- Middle layer of the left sole of a walking exoskeleton, glued between a metal foot plate above and a rubber tread below.
- Datum: sole centreline beside the ankle pivot; x forward, y outward.
- Plate and tread share a flat outline from x = −70 to 230, 110 mm wide at the toes, with a tab out to y = 112 beside the ankle. From x = 150 they turn up 10° on a bend, 65 mm in radius at the plate's underside.
- Two hard force sensors, 25 mm across and 6 mm high, at (−30, 0) and (122, 0), bear on plate and tread.
- Their leads leave through the plate at (−30, 64).
- Four M5 screws enter the plate from below at x ±10, y 87.5 and 102.5, and must stay reachable from below.
- Load: a 100 kg wearer and the 24 kg exoskeleton, 124 kg in all, step after step.
- 100 a year.

The sensors are 6 mm high and must touch both plate and tread, so the layer is 6 mm foam. Being soft, it follows the turned-up toe without forming. It cushions the sole's edges, as when the heel lands, but does little near the sensors: they are hard and as high as the foam, so the load there goes straight through them. A laser cuts it from sheet in one pass, with no die to pay off over 100 pieces.

The outline matches plate and tread, so the glued edge is flush, except at the toe: there the bend leaves the foam 1 mm short of the plate, and the tread 0.8 mm short of the foam. Each sensor sits in a 27 mm window, 1 mm clear all round, so the foam does not grip it. An 8 mm channel joins the two windows. From the heel it widens into an opening that reaches the hole in the plate, with room to lay the leads in an easy curve. The price is less foam under the outer heel. Four 12 mm holes leave the ankle screws open to a key.

CAD program (CadQuery, mm):

```python
"""Left midsole."""

import math
import cadquery as cq

ANKLE_HALF = 53
ANKLE_THICK = 15
ANKLE_FEET = [(x, 7.5) for x in (-10, 10)]
TREAD, MIDSOLE, FOOT_PLATE = 3, 6, 5
SOLE = TREAD + MIDSOLE + FOOT_PLATE
FOOT_X, HEEL, TOE, TOE_BEND, TOE_R, TOE_LIFT = 95, -70, 230, 150, 60, 10
FORCE_SENSORS, FORCE_SENSOR_D, FOOT_PORT = [(-30, 0), (122, 0)], 25, (-30, 64)
HALF_WIDTH = 55


def outline(*corners):
    """Draws a closed polygon; a corner's third number is its radius."""
    points, stops = [cq.Vector(c[0], c[1]) for c in corners], []
    for k, corner in enumerate(corners):
        here = points[k]
        if len(corner) < 3:
            stops.append([here])
            continue
        back = (points[k - 1] - here).normalized()
        on = (points[(k + 1) % len(points)] - here).normalized()
        half = math.acos(back.dot(on)) / 2
        reach, bulge = corner[2] / math.tan(half), corner[2] / math.sin(half) - corner[2]
        stops.append([here + back * reach, here + (back + on).normalized() * bulge, here + on * reach])

    wire = cq.Workplane("XY").moveTo(stops[0][0].x, stops[0][0].y)
    for k, stop in enumerate(stops):
        if k:
            wire = wire.lineTo(stop[0].x, stop[0].y)
        if len(stop) == 3:
            wire = wire.threePointArc((stop[1].x, stop[1].y), (stop[2].x, stop[2].y))
    return wire.close()


# The outline that tread, midsole and foot plate share
tab = FOOT_X + ANKLE_THICK + 2
blank = outline(
    (HEEL, -42, 38), (50, -42, 150), (120, -HALF_WIDTH, 100), (TOE, -HALF_WIDTH, 54),
    (TOE, HALF_WIDTH, 54), (80, HALF_WIDTH, 20), (ANKLE_HALF + 3, tab, 8),
    (-ANKLE_HALF - 2, tab, 5), (-ANKLE_HALF - 2, 50, 20), (HEEL, 30, 30),
).extrude(MIDSOLE)

# the ankle's screws come out through the soft layers
ankle_feet = [(x, FOOT_X + way * z) for x, z in ANKLE_FEET for way in (1, -1)]
blank = blank.cut(cq.Workplane("XY").pushPoints(ankle_feet).circle(6).extrude(MIDSOLE))

# Windows for the force sensors and channels for their leads
(heel, _), (toe, _) = FORCE_SENSORS
windows = cq.Workplane("XY").pushPoints(FORCE_SENSORS).circle(FORCE_SENSOR_D / 2 + 1).extrude(MIDSOLE)
channel = outline(
    (heel, -4), (toe, -4), (toe, 4), (heel + 40, 4, 10),
    (heel + 7, FOOT_PORT[1] + 7, 5), (heel - 7, FOOT_PORT[1] + 7, 5), (heel - 7, 0),
).extrude(MIDSOLE)
blank = blank.cut(windows).cut(channel)

# The toe turned up: the blank's bend allowance becomes an arc about the bend axis
radius = TOE_R + SOLE - (TREAD + MIDSOLE)
allowance = math.radians(TOE_LIFT) * (radius + 0.5 * MIDSOLE)
height = MIDSOLE + radius

zone = cq.Workplane("XY").box(400, 400, 100, centered=(False, True, True))
rear = blank.intersect(zone.translate((TOE_BEND - 400, 0, 0)))
front = (
    blank.intersect(zone.translate((TOE_BEND + allowance, 0, 0)))
    .translate((-allowance, 0, 0))
    .rotate((TOE_BEND, 0, height), (TOE_BEND, -1, height), TOE_LIFT)
)
bend = (
    cq.Workplane("YZ", origin=(TOE_BEND, 0, 0))
    .center(0, MIDSOLE / 2)
    .rect(2 * HALF_WIDTH, MIDSOLE)
    .revolve(TOE_LIFT, (0, height - MIDSOLE / 2), (-1, height - MIDSOLE / 2))
)

result = rear.union(bend).union(front)
```
